This gear takes the drive from the motor of a walking toy to its layshaft, at one sixth of the motor's speed. Distances are from the outer face of the bracket that carries the shaft.

- Driven by an 8-tooth pinion, module 0.5, 20 degrees, tip 5.2 and root 3.2 across; centres 14.2 apart; its teeth reach from 0.8 to 5.8 mm.
- Sits on a 2 mm steel shaft with a straight knurl, 2.1 over the crests, and must not slip.
- Runs against the bracket, set 0.2 mm off it.
- On either side, 15.34 mm from the shaft, a 4.8 mm collar turns, reaching out to 3.2 mm.
- 483 rpm; the motor gives at most 3.5 mN m, when stalled.
- Runs dry and in view. 50,000 a year.

A sixth of the speed from 8 teeth means 48. The tips are 25 mm across, which leaves 0.1 mm to the pinion's root and 0.44 mm to each collar, so no larger wheel would fit comfortably.

Acetal suits a dry gear that also rubs on steel. The load is small: 3.5 mN m at the pinion's 2 mm pitch radius is 1.75 N, about 6 MPa in a tooth 1.5 mm wide.

A hub 1.5 mm long and 4.6 mm across does two jobs. It doubles the bore to 3 mm, for grip and a true run, and it holds the teeth 1.7 mm off the bracket, well inside the pinion's length. The bore is 1.98 mm, so the knurl bites 0.06 mm a side. It is chamfered at both ends to start the shaft. The hub has 1 degree of draft to leave the mould.

The part in CadQuery (millimetres):

```python
"""White wheel. Its hub runs against the bracket."""

from math import acos, cos, degrees, radians, sin, tan
import cadquery as cq

TIGHT_D = 1.98  # grips a rod's straight knurl, which is 2.1 over its crests and is drawn plain
LEAD_IN = 0.3
DRAFT = 1
MODULE, PRESSURE_ANGLE, THINNING = 0.5, 20, 0.04
WHEEL_W = 1.5
WHITE_TEETH, WHITE_TIP_D, WHITE_ROOT_D, WHITE_HUB_L = 48, 25, 22.7, 1.5  # it runs between the axles' collars, 0.4 clear of each
HUB_D = 4.6


def polar(r, angle):
    return (r * cos(radians(angle)), r * sin(radians(angle)))


def gear_outline(teeth, shift, tip_d, root_d):
    """Involute teeth; the first points along +x."""
    def involute(angle):
        return degrees(tan(angle) - angle)

    alpha = radians(PRESSURE_ANGLE)
    base = MODULE * teeth / 2 * cos(alpha)
    half = (90 + degrees(2 * shift * tan(alpha) - THINNING / MODULE)) / teeth + involute(alpha)
    foot = root_d / 2
    radii = [foot + (tip_d / 2 - foot) * f * f for f in (0, 0.4, 0.6, 0.8, 1)]
    flank = [(r, half - involute(acos(base / r))) for r in radii]
    step = 360 / teeth
    outline = cq.Workplane("XY").moveTo(*polar(foot, -flank[0][1]))
    for k in range(teeth):
        mid = 360 * k / teeth
        outline = (
            outline
            .spline([polar(r, mid - a) for r, a in flank[1:]], includeCurrent=True)
            .threePointArc(polar(tip_d / 2, mid), polar(tip_d / 2, mid + flank[-1][1]))
            .spline([polar(r, mid + a) for r, a in flank[-2::-1]], includeCurrent=True)
            .threePointArc(polar(foot, mid + step / 2), polar(foot, mid + step - flank[0][1]))
        )
    return outline.close()


def rims(part, d):
    """The circular edges of that diameter."""
    return part.edges("%CIRCLE").filter(lambda e: abs(2 * e.radius() - d) < 1e-4)


def wheel_blank(teeth, shift, tip_d, root_d, hub_l):
    """The hub's end lies on z = 0."""
    toothed = gear_outline(teeth, shift, tip_d, root_d).extrude(WHEEL_W).translate((0, 0, hub_l))
    hub = cq.Workplane("YX", origin=(0, 0, hub_l)).circle(HUB_D / 2).extrude(hub_l, taper=DRAFT)
    return toothed.union(hub)


wheel = (
    wheel_blank(WHITE_TEETH, 0, WHITE_TIP_D, WHITE_ROOT_D, WHITE_HUB_L)
    .faces(">Z").workplane(origin=(0, 0, 0))
    .hole(TIGHT_D)
)

result = rims(wheel, TIGHT_D).chamfer(LEAD_IN)
```
